The control panel on a walker's handle is open to the rain through its key and lamp holes, and needs a cover that keeps water out, lets a finger work the keys and lets the lamps show. The panel is a flat, unpainted plastic surface about 77.5 mm long and 35 mm wide, with its front corners rounded to about 12 mm. From the panel's middle, counted forward and sideways, the 11 mm key holes lie at (−18, 0) and (−4, ±7) mm, the 3 mm lamp holes at (12, ±3) and (12, ±9) mm, and two 1.7 mm screw holes at (−21, −10.3) and (21, 10.3) mm. We need 2,000 a year.

One uninterrupted sheet over all nine holes has no seam for water to find. PET film of 0.15 mm is thin enough to give under a finger across an 11 mm hole, and it is clear and printed from behind except over the lamps, so they shine through without windows being cut.

The outline is 72 × 32 mm. That leaves nearly 3 mm of the flat free at the front and rear and 1.5 mm or so at the sides, so no edge runs onto the panel's rounding, where it would lift. The narrowest band of adhesive between a hole and the film's edge is 3.5 mm, beside the two outer keys. The front corners follow the panel with a 12 mm radius, and the rear ones have 2 mm.

A steel-rule die cuts the outline in one stroke. For 2,000 a year such a die is cheap, and the plain shape has no inner cuts to strip out.

CAD program (CadQuery, mm):

```python
"""Head film."""

import cadquery as cq

FILM = 0.15

film = (
    cq.Workplane("XY")
    .box(72, 32, FILM, centered=(True, True, False))
    .edges("|Z and <X")
    .fillet(2)
    .edges("|Z and >X")
    .fillet(12)
)

result = film
```
